Design the top of a pallet fork's nose. It slides into the pallet first and gets scraped and knocked, so nothing may catch on it.

Datum: the end of the fork's channel, on its centreline.

- The channel's top plate is 180 mm wide and 10 mm thick. It is bent down into the channel's sides with a 25 mm outer radius, so its top is flat only to 65 mm either side of the centreline.
- A bent steel strip, 6 mm thick, forms the nose's sides and front. Its outer face starts at 90 mm either side and tapers inward at 15 degrees. The front is 150 mm ahead, about 100 mm wide outside, with 20 mm outer corner radii.
- The strip's upper edge starts level with the underside of the channel's top plate and falls 8 degrees toward the front. Your part rests on it.

The part must be joined permanently to both. If a sagging pallet rests on the nose, expect about 0.9 kN spread over it. Trucks work indoors. Quantity: 300 a year.

A flat plate does this job. The slope comes from the strip that it lies on, so there is nothing to bend. It is laser-cut from S355, which welds to the fork without trouble, and is painted with it.

The thickness is 10 mm, the same as the channel's top plate, so the two upper faces meet without a step as far as the channel's top is flat, 65 mm either side. Beyond that the channel rounds down: 83 mm out, a plain plate would stand 8 mm proud, and its rear corners could catch a pallet when the fork is drawn out. So each rear corner is milled to a bevel on top, 20 mm wide and 7 mm deep at the root, which runs out about 60 mm ahead. The bevel keeps within 1 mm of the channel's round as far as 81 mm out. The joining weld fills the rest, 6 mm at the very corner, and is ground to a slope, together with the blunt edge beside the bevel. Strength doesn't decide the thickness: 0.9 kN over a span of about 170 mm gives under 10 MPa.

The outline is a trapezium 148 mm long, 174 mm wide at the root and 94 mm at the front. It stops near the middle of the 6 mm strip all round. The uncovered half of the strip's edge is the ledge for an outside fillet weld. That weld climbs only about 3 mm of the plate's 10 mm edge, so it would leave the upper edge, which meets the pallet, square and able to catch. That edge is therefore milled to a 5 mm radius along the sides and front before the plate is welded on. The front corners have a 17 mm radius, which keeps that ledge even round the strip's bends.

Tilted by 8 degrees, the square-cut root opens about 1.4 mm at the top, which gives the joining weld a small groove.

The model, in CadQuery:

```python
"""Fork tip."""

import math
import cadquery as cq

FORK_W = 180
FORK_T = 10
FORK_NOSE = 150
FORK_TAPER = 15
BOW_T = 6
BOW_R = 14
TIP_ROUND = 5  # the upper edge, which the weld doesn't reach
TIP_BEVEL = (20, 7)  # width and depth at the root, where the channel's top rounds down

BOW_X = -BOW_T * math.sin(math.radians(FORK_TAPER))  # where the bow's outer face begins, from the end of the channel
BOW_TIP_Y = FORK_W / 2 - (FORK_NOSE + BOW_X) * math.tan(math.radians(FORK_TAPER))


def make_fork_tip():  # lies on the bow, and leaves half its edge for the weld
    root, tip = FORK_W / 2 - BOW_T / 2, BOW_TIP_Y - BOW_T / 2
    wide, deep = TIP_BEVEL
    plate = (
        cq.Workplane("XY")
        .polyline([(0, -root), (0, root), (2 - FORK_NOSE, tip), (2 - FORK_NOSE, -tip)])
        .close()
        .extrude(FORK_T)
        .edges("|Z and <X")
        .fillet(BOW_R + BOW_T / 2)
        .faces(">Z")
        .edges("not >X")  # all but the root, which is welded to the channel
        .fillet(TIP_ROUND)
    )
    for s in (-1, 1):  # the cutter reaches past the plate on both sides of the bevel
        cutter = (
            cq.Workplane("YZ")
            .polyline([
                (s * (root - 2 * wide), FORK_T + deep),
                (s * (root + wide), FORK_T - 2 * deep),
                (s * (root + wide), FORK_T + deep),
            ])
            .close()
            .extrude(FORK_NOSE, both=True)
        )
        plate = plate.cut(cutter)
    return plate


result = make_fork_tip()
```
